Needed: the fixed body of a water-flooded thruster, holding motor, bearings and the ring round the propeller. Datum: shaft axis z along the flow; z 0 is the back of the mounting flange.
- Propeller: 60 mm diameter, blades about z 18; its hub, 32 mm across, starts at z 7.
- Stator: 9.06 mm bore, z 6.5 to 20.5.
- Two flanged bushes, 5.55 mm outside, pressed in at z −6 and z 22; they must line up.
- Mounting: seat at z −3 with a 67.8 mm opening, 5.2 mm deep; four M3 or 2.9 mm screws at radius 40, at 120, 155, 205 and 240°.
- Front cone: 31.8 mm across, at z −6, two 2.2 mm screws at y ±10.5.
- Outlet duct at z 32: M3 screw into a 6 mm insert at y 38, peg at y −38, or reversed. Its spigot, 62.2 mm across, reaches 4 mm into the nozzle.
- Motor lead, 6 mm, at x −10.
- 0.3 N m peak, about 22 N of thrust, fresh and sea water.
- 6,000 a year.

Shaft, stator and nozzle must share one axis, so I put them in one moulding instead of stacking tolerances. PBT with 30% glass is stiff and hardly swells in water, which protects the tip gap: at the blades the bore is 62.5 mm, 1.25 mm off their tips. At 6,000 a year a mould pays.

Four arms join hub and nozzle. Peak torque puts 0.3 / 0.016 / 4 = 4.7 N on each, so they can be thin: 2.4 mm at z 0, tapering both ways so that they leave the mould, which parts there, at the flange's back.

The bearing tube is 9 mm outside, with a shoulder at z 6.5 that sets the stator. Its 5.5 mm bore runs straight through, so one reaming pass lines up both bushes.

The 3 mm flange covers only the side with the four screws. Two lugs carry the duct; each is cored to leave a 6 mm floor with a 4 mm hole, which takes either the insert or the peg. A 6.6 mm hole passes the lead.

CAD program (CadQuery, mm):

```python
"""Motor base. Nozzle, four arms, hub and bearing tube in one moulding."""

import math
import cadquery as cq

WALL = 2.5
DRAFT = math.tan(math.radians(1))
PIN_DRAFT = math.tan(math.radians(0.6))
polar = lambda r, angle: (r * math.cos(math.radians(angle)), r * math.sin(math.radians(angle)))
NOZZLE_R, NOZZLE_OUT, NOZZLE_FRONT, NOZZLE_BACK = 31, 33.9, -8, 32
FLANGE_T, FLANGE_R, MOUNT_R, MOUNT_ANGLES = 3, 45, 40, (120, 155, 205, 240)
LUG_R, LUG_FLOOR, LUG_HOLE = 38, 6, 4  # one lug has the insert for the duct's screw, the other takes its peg; both are alike
HUB_R, HUB_FRONT, HUB_BACK, HUB_SCREW_R, LEAD_R = 16, -6, 5, 10.5, 10
LEAD_WAY = 6.6
TUBE_END = 22
STATOR_AT = 6.5
STATOR_BORE = 9
BUSH_D = 5.5
CLEARANCE = {3: 3.4, 4: 4.5, 6: 6.6}


def turned(*profile):
    """A solid about z from the corners (r, z) of its half section."""
    return cq.Workplane("XZ").polyline(profile).close().revolve(360, (0, 0, 0), (0, 1, 0))


def peg(d, z0, z1, draft=DRAFT):
    """A round post that is d across at z0 and widens toward z1."""
    return turned((0, z0), (d / 2, z0), (d / 2 + draft * abs(z1 - z0), z1), (0, z1))


tube_r = STATOR_BORE / 2
nozzle = (
    cq.Workplane("XZ")
    .moveTo(NOZZLE_R + 0.05, -3)
    .radiusArc((NOZZLE_OUT - 1.2, NOZZLE_FRONT), -9)
    .lineTo(NOZZLE_OUT - 0.15, NOZZLE_FRONT)
    .lineTo(NOZZLE_OUT, 0)
    .lineTo(NOZZLE_OUT - 0.4, NOZZLE_BACK)
    .lineTo(NOZZLE_R + 0.45, NOZZLE_BACK)
    .lineTo(NOZZLE_R, 0)
    .close()
    .revolve(360, (0, 0, 0), (0, 1, 0))
)

sector = (
    cq.Workplane("XY", origin=(0, 0, -FLANGE_T))
    .polyline([(0, 0), polar(90, MOUNT_ANGLES[0] - 9), (-90, 0), polar(90, MOUNT_ANGLES[-1] + 9)])
    .close()
    .extrude(FLANGE_T)
)
mount_holes = (
    cq.Workplane("XY", origin=(0, 0, -FLANGE_T))
    .pushPoints([polar(MOUNT_R, a) for a in MOUNT_ANGLES])
    .circle(CLEARANCE[3] / 2)
    .extrude(FLANGE_T)
)
flange = (
    cq.Workplane("XY", origin=(0, 0, -FLANGE_T))
    .circle(FLANGE_R)
    .circle(NOZZLE_R + 1.5)
    .extrude(FLANGE_T)
    .intersect(sector)
    .edges("|Z")
    .filter(lambda e: math.hypot(e.Center().x, e.Center().y) > FLANGE_R - 1)
    .fillet(3)
    .cut(mount_holes)
)
body = nozzle.union(flange)

for y in (LUG_R, -LUG_R):
    body = (
        body.union(peg(9.4, NOZZLE_BACK, 0, PIN_DRAFT).translate((0, y, 0)))
        .cut(peg(6.2, NOZZLE_BACK - LUG_FLOOR, -1, PIN_DRAFT).translate((0, y, 0)))
        .cut(peg(LUG_HOLE, 20, NOZZLE_BACK + 1, 0).translate((0, y, 0)))
    )

spoke = (
    cq.Workplane("YZ", origin=(HUB_R - 1, 0, 0))
    .polyline([(-0.7, HUB_FRONT + 2), (0.7, HUB_FRONT + 2), (1.2, 0), (0.6, HUB_BACK - 0.5), (-0.6, HUB_BACK - 0.5), (-1.2, 0)])
    .close()
    .extrude(NOZZLE_R - HUB_R + 2.2)
)
for angle in (0, 90, 180, 270):
    body = body.union(spoke.rotate((0, 0, 0), (0, 0, 1), angle))

body = body.union(
    turned((BUSH_D / 2, HUB_FRONT), (4.9, HUB_FRONT), (5, -WALL), (HUB_R - 2.1, -WALL), (HUB_R - 2, HUB_FRONT), (HUB_R - 0.1, HUB_FRONT), (HUB_R, 0),
           (HUB_R - 0.1, HUB_BACK), (HUB_R - 2, HUB_BACK), (HUB_R - 2.1, 0), (5.6, 0), (5.5, STATOR_AT), (tube_r, STATOR_AT), (tube_r - 0.15, TUBE_END), (BUSH_D / 2, TUBE_END))
)
for y in (HUB_SCREW_R, -HUB_SCREW_R):
    body = (
        body.union(peg(4.8, HUB_FRONT, -1).translate((0, y, 0)))
        .union(peg(4.8, 3, -1).translate((0, y, 0)))
        .cut(peg(1.8, HUB_FRONT - 1, 4, 0).translate((0, y, 0)))
    )

result = body.cut(cq.Workplane("XY", origin=(-LEAD_R, 0, -5)).circle(LEAD_WAY / 2).extrude(10))
```
